A child turns a toy sewing machine by this wheel; sewing takes about 71 N·mm and should need well under 8 N at the grip, and in a jam the grip's tip may see 20 N. Measured outward from the face of the shaft's bracket, the 4 mm shaft ends at 14 mm, and its last 6.4 mm are 3.7 mm thick with a knurl rising to 3.95 mm and a flat 1.2 mm from the axis; the body's wall, with an 11 mm hole for the hub, ends at 5.1 mm, and beyond it the wheel turns in a recess 64 mm across. The grip, 22.5 mm long, spins on a post of the wheel with a bore 15.8 mm deep that narrows from 8.2 mm at its mouth to 7.7 mm, and is kept on by a pin whose shank tapers from 3.5 to 3.2 mm over 15 mm; 50,000 wheels a year.

At a crank radius of 21 mm, sewing takes 71 / 21 = 3.4 N. The wheel is 57 mm across, which leaves 3.5 mm to the recess all round.

It is injection moulded in ABS, 11.5 mm thick and hollow behind, with 2 mm walls and six 1.2 mm ribs to keep it stiff without sink marks.

The hub is 8 mm across and reaches back through the body's wall to 0.3 mm from the bracket, so it limits end play. Its bore is 3.64 mm with a flat: the knurl bites 0.3 mm and holds the wheel on, while the flat sets its angle.

The post tapers from 8 to 7.4 mm. With 20 N at the grip's tip, 22.8 mm from the post's root, it sees 456 N·mm and about 9 MPa. Its hole follows the pin's taper with 0.05 mm a side for cement. A core from behind stops 2 mm short of that hole, so the thick post cools evenly.

The model, in CadQuery:

```python
"""Handwheel. z = 0 is the back of its rim, 7 mm out from the bracket's face, and z points outward."""

import cadquery as cq

WALL = 2
WHEEL_D, WHEEL_X, WHEEL_T, DISH_D, DISH_H = 57, 76, 11.5, 39, 2
CRANK_R, POST_D, POST_L, POST_FOOT_D = 21, 8, 17.5, 9.5
WHEEL_RIBS, RIB_T, PIN_D, PIN_L = 6, 1.2, (3.5, 3.2), 15
GRIP_X = 2
HUB_D = 8
HUB_L = 6.4
GEAR_X = 44.5
SHAFT_D = 4
KNURL_D = 3.7
TIGHT = 0.06
FLAT = 1.2  # from the axis to the flat on the shaft's end
BRACKET_T = 2
OUTER_LEG_X = 68
WHEEL_SHAFT_L = 38.5


def rounded(corners):
    """A polygon from (x, y, corner radius)."""
    points = [corner[:2] for corner in corners]
    sketch = cq.Sketch().polygon(points + points[:1])
    for x, y, radius in corners:
        if radius:
            sketch = sketch.vertices(cq.selectors.NearestToPointSelector((x, y, 0))).fillet(radius).reset()
    return sketch


def turned(corners):
    """A body about z from (r, z, corner radius)."""
    return cq.Workplane("XZ").placeSketch(rounded(corners)).revolve(360, (0, 0, 0), (0, 1, 0))


def cone(r1, r2, height, x, z):
    """An upright cone from its foot at (x, 0, z)."""
    return cq.Workplane(obj=cq.Solid.makeCone(r1, r2, height, cq.Vector(x, 0, z), cq.Vector(0, 0, 1)))


WHEEL_HUB, WHEEL_SEAT = OUTER_LEG_X + BRACKET_T / 2 + 0.3 - WHEEL_X, GEAR_X + WHEEL_SHAFT_L - HUB_L - WHEEL_X
POST_END = WHEEL_T + POST_L
WHEEL_KEY = -90


def keyed_bore(d, length):
    """For a shaft's end, with its flat toward +x."""
    beyond = cq.Workplane("XY").box(d, 2 * d, length, centered=(False, True, False)).translate((FLAT, 0, 0))
    return cq.Workplane("XY").circle(d / 2).extrude(length).cut(beyond)


r, dish, floor = WHEEL_D / 2, DISH_D / 2, WHEEL_T - DISH_H

# from behind, between the ribs and round the crank's boss
hollow = turned([(HUB_D / 2 + 0.1, 0, 0), (r - WALL, 0, 0), (r - WALL - 0.3, WHEEL_T - WALL, 0.8), (dish + 1.2, WHEEL_T - WALL, 0.8),
                 (dish, floor - WALL, 1.5), (HUB_D / 2 + 0.2, floor - WALL, 0.8)])
rib = (
    cq.Workplane("YZ")
    .polyline([(-RIB_T / 2, 0.5), (RIB_T / 2, 0.5), (RIB_T / 2 + 0.1, WHEEL_T), (-RIB_T / 2 - 0.1, WHEEL_T)])
    .close()
    .extrude(r)
)
for k in range(WHEEL_RIBS):
    hollow = hollow.cut(rib.rotate((0, 0, 0), (0, 0, 1), 360 * k / WHEEL_RIBS))
hollow = hollow.cut(cone(POST_D / 2 - 0.5, POST_D / 2 - 0.35, WHEEL_T, CRANK_R, 0.3))

wheel = turned([(0, floor, 0), (dish - 1.2, floor, 1.2), (dish, WHEEL_T, 1), (r - 0.3, WHEEL_T, 2.2), (r, 0, 0),
                (HUB_D / 2 + 0.1, 0, 0), (HUB_D / 2, WHEEL_HUB, 0), (0, WHEEL_HUB, 0)])
post = turned([(0, floor, 0), (POST_FOOT_D / 2, floor, 0), (POST_FOOT_D / 2, WHEEL_T + GRIP_X - 0.3, 0.3), (POST_D / 2, WHEEL_T + GRIP_X - 0.3, 0.25),
               (POST_D / 2 - 0.3, POST_END, 0), (0, POST_END, 0)])

result = (
    wheel.cut(hollow)
    .union(post.translate((CRANK_R, 0, 0)))
    .cut(cone(2.1, 1.9, POST_END - PIN_L - WALL - 0.5, CRANK_R, 0))
    # tapered as the pin, with 0.05 a side for the cement
    .cut(cone(PIN_D[1] / 2 + 0.045, PIN_D[0] / 2 + 0.05, PIN_L + 0.5, CRANK_R, POST_END - PIN_L - 0.5))
    # grips the shaft's knurl and flat
    .cut(keyed_bore(KNURL_D - TIGHT, HUB_L + 0.3).rotate((0, 0, 0), (0, 0, 1), WHEEL_KEY).translate((0, 0, WHEEL_SEAT)))
    .cut(cone(SHAFT_D / 2 + 0.1, SHAFT_D / 2, WHEEL_SEAT - WHEEL_HUB, 0, WHEEL_HUB))
)
```
